Wanted: the pumping lever of a hand hydraulic press. Its pivot is zero; measure back towards the hand and up. The pivot post is 12 mm thick and reaches 7 mm up, with its corners within 9 mm of the pivot. The pump's plunger runs vertically 16.5 mm back, and its pin travels from 9 mm below the pivot to 0.5 mm above. The plunger's head is 12 mm thick, rises 7.5 mm above its pin, and has a slot for the pin's arc. Both pins are 6.85 mm in diameter.

The hand works 221 mm from the pivot, on a 102 mm long grip, 31 mm across. An equal fixed grip, and a body up to 48 mm across, lie on an axis 42 mm below the pivot. Fingers need 30 mm between the grips at the bottom of the stroke. There a user may lean with 400 N, which puts 5.8 kN on the plunger's pin. 4,000 a year, outdoors.

A channel straddles both the post and the plunger's head, so the pins are held on two sides. It is pressed from 2.5 mm S355 sheet, 18 mm wide outside and 13 mm inside, and powder coated. Both 7 mm holes are pierced after forming, to keep them in line. They are plugged for the coating, as 0.06 to 0.08 mm of powder a side would take up the pins' 0.15 mm of play. Under 5.8 kN, the walls bear on the pin with 5,800 / (2 × 2.5 × 6.85) = 169 MPa.

The channel is about 30 mm deep at the plunger's pin and narrows towards the hand as the moment falls. Away from the holes, the worst section is some 80 mm behind the pivot. There 400 N gives about 56 N·m on a depth of 21 mm, or roughly 125 MPa.

The back bends up and then flattens into the grip. That leaves 34 mm between the middles of the grips at the bottom of the stroke, and 31 mm at their rear rims. A straight back would put the grip about 17 mm lower and halve that gap.

The part in CadQuery (millimetres):

```python
"""Lever. It is built with its pivot at zero, z up and the hand towards -x.

The points of its outline are given from the fixed grip's axis, with the pivot at PIVOT.
"""

from math import cos, radians, sin, tan
import cadquery as cq


def polar(length, angle, start=(0, 0)):
    return start[0] + length * cos(radians(angle)), start[1] + length * sin(radians(angle))


PUMP_X = 10
PIN_Z = 35.5
PIVOT = (26.5, 42)
SHEET, LEVER_W, LEVER_R, LEVER_PIN_D = 2.5, 18, 2.5, 7
GRIP_SLOPE = 7
GRIP_LENGTH = 102
GRIP_END = 3
LEVER_NOSE, BACK_SLOPE, TANG_TOP, TANG_BOTTOM = (41, 51.7), 10.5, 11.8, -9.4
LEVER_SAG = polar(87.5, 180 - BACK_SLOPE, LEVER_NOSE)
LEVER_KNEE = polar(100, 158, LEVER_SAG)
LEVER_START = polar(-4, 180 - BACK_SLOPE, LEVER_NOSE)
LEVER_END = polar(100, 180 - GRIP_SLOPE, LEVER_KNEE)
GRIP_MOUTH = polar(-3, 180 - GRIP_SLOPE, polar(-TANG_TOP, 90 - GRIP_SLOPE, LEVER_KNEE))
TANG_START = polar(TANG_BOTTOM, 90 - GRIP_SLOPE, polar(-0.5, 180 - GRIP_SLOPE, GRIP_MOUTH))
TANG_END = polar(GRIP_LENGTH - GRIP_END, 180 - GRIP_SLOPE, TANG_START)
LEVER_SIDE = [(41.5, 55), (38, 34.5, 2), (14.3, 25.7, 3), (-45, 45.3, 200), (-122, 76.8, 40), (*polar(-3, 90 - GRIP_SLOPE, polar(-1, 180 - GRIP_SLOPE, TANG_START)), 1), (*TANG_START, 1), (*TANG_END, 3), polar(26, 90 - GRIP_SLOPE, TANG_END), (-100, 130)]
LEVER_HOLES = [(0, 0), (PUMP_X - PIVOT[0], PIN_Z - PIVOT[1])]


def outline(points):
    """A face through (u, v) or (u, v, corner radius)."""
    corners = [p[:2] for p in points]
    sketch = cq.Sketch().polygon(corners + corners[:1])
    for u, v, *radius in points:
        if radius:
            sketch = sketch.vertices(cq.selectors.NearestToPointSelector((u, v, 0))).fillet(radius[0]).reset()
    return sketch


# The lever's back, about the pivot, with its two bends (radius 190 and 80)
sag = 190 * tan(radians((180 - BACK_SLOPE - 158) / 2))
knee = 80 * tan(radians((180 - GRIP_SLOPE - 158) / 2))
back = (
    cq.Workplane("XZ", origin=(-PIVOT[0], 0, -PIVOT[1]))
    .moveTo(*LEVER_START)
    .lineTo(*polar(-sag, 180 - BACK_SLOPE, LEVER_SAG))
    .tangentArcPoint(polar(sag, 158, LEVER_SAG), relative=False)
    .lineTo(*polar(-knee, 158, LEVER_KNEE))
    .tangentArcPoint(polar(knee, 180 - GRIP_SLOPE, LEVER_KNEE), relative=False)
    .lineTo(*LEVER_END)
    .wire()
)

# The channel section (across, up from the lever's back)
section = cq.Plane(
    origin=(LEVER_START[0] - PIVOT[0], 0, LEVER_START[1] - PIVOT[1]),
    xDir=(0, -1, 0),
    normal=(cos(radians(180 - BACK_SLOPE)), 0, sin(radians(180 - BACK_SLOPE))),
)
half, depth = LEVER_W / 2, 40
bend = LEVER_R + SHEET
channel = (
    cq.Workplane(section)
    .moveTo(-half, -depth)
    .lineTo(-half, -bend)
    .tangentArcPoint((-half + bend, 0), relative=False)
    .lineTo(half - bend, 0)
    .tangentArcPoint((half, -bend), relative=False)
    .lineTo(half, -depth)
    .lineTo(half - SHEET, -depth)
    .lineTo(half - SHEET, -bend)
    .tangentArcPoint((half - bend, -SHEET), relative=False)
    .lineTo(-half + bend, -SHEET)
    .tangentArcPoint((-half + SHEET, -bend), relative=False)
    .lineTo(-half + SHEET, -depth)
    .close()
    .sweep(back)
)

side = (
    cq.Workplane("XZ", origin=(-PIVOT[0], 15, -PIVOT[1]))
    .placeSketch(outline(LEVER_SIDE))
    .extrude(30)
)
pins = (
    cq.Workplane("XZ", origin=(0, 15, 0))
    .pushPoints(LEVER_HOLES)
    .circle(LEVER_PIN_D / 2)
    .extrude(30)
)

result = channel.intersect(side).cut(pins)
```
